The sheet hood of a site machine is made in two sections that meet in a seam across its top, and something under the seam must carry both edges. From the centreline and the floor, the hood's inside is flat at 683 mm out to 130 mm each side, then falls at 16.6°. The frame's side plates offer their inner top edges, 342 mm out and 613.5 mm up. Both sections have 6.6 mm holes 17 mm from the seam, at 80 and 240 mm each side. A hand leaning on the seam presses with 500 N. The hood comes off for service, and 60 machines are built a year.

What the seam needs is a strip that follows the hood from one side plate to the other and holds threads for both sections. It is cut from 6 mm S355 by laser, drilled and tapped M6, and folded twice by 16.6° with an inside radius of 9 mm. The ends are welded to the side plates' top edges.

The thickness gives each M6 screw a full diameter of thread without nuts, which nobody could reach once the hood is on. At 64 mm wide, the strip leaves 15 mm from each row of holes to its edge. Taken as a simple beam of 684 mm, the leaning hand gives 500 × 684 / 4 = 85 N m at the middle, and 220 MPa in the strip. Over the holes at 80 mm it gives 500 × 262 × 422 / 684 = 81 N m, and 260 MPa in the 52 mm of width that two holes leave. S355 yields at 355 MPa, so the strip holds. That is the harshest view, since the welded ends help.

The part in OpenSCAD (millimetres):

```openscad
// Hoop.

$fn = 96;

HALF = 348;
FRAME_T = 6;
INSIDE = HALF - FRAME_T;
SEAM_X = -553;
RIDGE_HALF = 130;
CROWN = 65;
EAVE_Z = 618;
SHOULDER = atan2(CROWN, HALF - RIDGE_HALF);
HOOP_SCREW_X = 17;
HOOP_SCREW_Y = [80, 240];
WIDTH = 64;
BEND_R = 9;       // inside radius of the bends
BEND_STEPS = 12;

// The middle line of the sheet, half its thickness inside the hood.
reach = INSIDE + 0.9;
ridge_y = RIDGE_HALF - FRAME_T / 2 * tan(SHOULDER / 2);
ridge_z = EAVE_Z + CROWN - FRAME_T / 2;
eave_z = ridge_z - (reach - ridge_y) * tan(SHOULDER);
middle_r = BEND_R + FRAME_T / 2;
bend_y = ridge_y - middle_r * tan(SHOULDER / 2);
bend_z = ridge_z - middle_r;

// One face of the sheet from left to right, offset outward from its middle line.
function sheet_face(offset) = let (r = middle_r + offset) [
    [-reach - offset * sin(SHOULDER), eave_z + offset * cos(SHOULDER)],
    for (side = [-1, 1], i = [0 : BEND_STEPS])
        let (a = SHOULDER * (side < 0 ? i - BEND_STEPS : i) / BEND_STEPS)
        [side * bend_y + r * sin(a), bend_z + r * cos(a)],
    [reach + offset * sin(SHOULDER), eave_z + offset * cos(SHOULDER)]
];

// The section of the bent sheet.
module folded() {
    polygon(concat(
        sheet_face(FRAME_T / 2),
        [for (p = sheet_face(-FRAME_T / 2)) [-p[0], p[1]]]
    ));
}

// The four screws across the top at x.
module on_hoop(x) {
    near = HOOP_SCREW_Y[0];
    far = HOOP_SCREW_Y[1];
    for (side = [-1, 1]) {
        translate([x, side * near, EAVE_Z + CROWN])
            children();
        translate([x, side * far, EAVE_Z + CROWN - (far - RIDGE_HALF) * tan(SHOULDER)])
            rotate([-side * SHOULDER, 0, 0])
                children();
    }
}

difference() {
    translate([SEAM_X, 0, 0])
        rotate([90, 0, 90])
            linear_extrude(height = WIDTH, center = true)
                folded();
    for (side = [-1, 1])
        on_hoop(SEAM_X + side * HOOP_SCREW_X)
            cylinder(r = 3, h = 20, center = true);
}
```
